- Moving part of the lower slide in a hand-set XY stage; it carries the whole upper slide. Travel wanted: at least 60 mm.
- Datum: the lead screw's axis at mid-carriage, x along the travel, z up.
- Runs on two 7 mm rods at y = ±10, z = 0. Each rod has two bronze bushes, 8.95 mm outside and 10 mm long. The drive nut is 8.95 x 20 mm, centred on the datum. All are bonded in.
- End blocks: inner faces 101 mm apart, tops at z = 6. Slide base: top at z = -7.5.
- Two M5 x 0.8 locking screws press on the rods from the sides at x = 0. Their heads are 13.5 mm across, start at y = ±24, and need finger room.
- The upper slide's base, 40 mm wide in x and 118 mm long in y, sits on top. M3 screws reach 5.3 mm down at (-15.9, 0) and (15.9, ±10).
- Loads: 3.4 N m of roll about x; 1,000 N along x at the stops.
- 1,500 a year.

Travel and support pull against each other here: the body should be short in x, while the upper base wants a 40 mm seat. So the body is 34 mm long, which gives 101 - 34 = 67 mm of travel, and only the top widens to 40 x 40 mm. Its overhang starts at z = 6.5 and passes over the end blocks.

That top is 10 mm thick. The M3 holes near its edges are drilled 9 mm deep and stay inside it. The seat at z = 16.5 leaves 9.7 mm above the locking heads for fingers.

Two 9 mm bores run right through for the bushes. The nut's bore ends in a step 10 mm past the middle, with a 7.5 mm passage beyond, so the nut seats positively in one direction. The underside at z = -5.5 leaves 1 mm below the bores and 2 mm above the base.

It is milled from 6061-T6 bar, with all three bores cut in one set-up to keep them parallel. The M5 cross holes meet the rods between the bushes.

CAD program (CadQuery, mm):

```python
"""Lower carriage."""

import cadquery as cq

SLIDE_W = 40
M3 = 3
M5 = 5
BLIND_DRILL = 9
FIX_X, FIX_Y = 10, 15.9
FIX_HOLES = [(0, -FIX_Y), (FIX_X, FIX_Y), (-FIX_X, FIX_Y)]
ROD_Y = 10
BORE_D = 9
NUT_L, NUT_PASSAGE_D = 20, 7.5  # the nut seats on a step in its bore
CAR_L = 34
CAR_BELOW = 5.5
CAR_R = 1
SADDLE_ABOVE, SADDLE_T = 16.5, 10  # the square top of the lower carriage, which passes over the end blocks
SADDLE_HOLES = [(y, -x) for x, y in FIX_HOLES]
LOCK_D = M5
ROD_HOLES = [(ROD_Y, 0), (-ROD_Y, 0)]


def carriage_holes():
    """Seats for the nut and the guide bushes, and a tapped lock hole to each rod."""
    rods = cq.Workplane("YZ").pushPoints(ROD_HOLES).circle(BORE_D / 2).extrude(CAR_L / 2, both=True)
    passage = cq.Workplane("YZ").circle(NUT_PASSAGE_D / 2).extrude(CAR_L / 2, both=True)
    nut = cq.Workplane("YZ", origin=(-CAR_L / 2, 0, 0)).circle(BORE_D / 2).extrude((CAR_L + NUT_L) / 2)
    locks = (
        cq.Workplane("XZ", origin=(0, -ROD_Y, 0))
        .circle(LOCK_D / 2)
        .extrude(SLIDE_W / 2 - ROD_Y)
        .mirror("XZ", union=True)
    )
    return rods.union(passage).union(nut).union(locks)


saddle = (
    cq.Workplane("XY", origin=(0, 0, SADDLE_ABOVE - SADDLE_T))
    .rect(SLIDE_W, SLIDE_W)
    .extrude(SADDLE_T)
    .edges("|Z")
    .fillet(CAR_R)
)

carriage = (
    cq.Workplane("XY", origin=(0, 0, -CAR_BELOW))
    .rect(CAR_L, SLIDE_W)
    .extrude(CAR_BELOW + SADDLE_ABOVE)
    .edges("|Z")
    .fillet(CAR_R)
    .union(saddle)
    .cut(carriage_holes())
    .faces(">Z")
    .workplane(origin=(0, 0, SADDLE_ABOVE))
    .pushPoints(SADDLE_HOLES)
    .hole(M3, BLIND_DRILL)
)

result = carriage
```
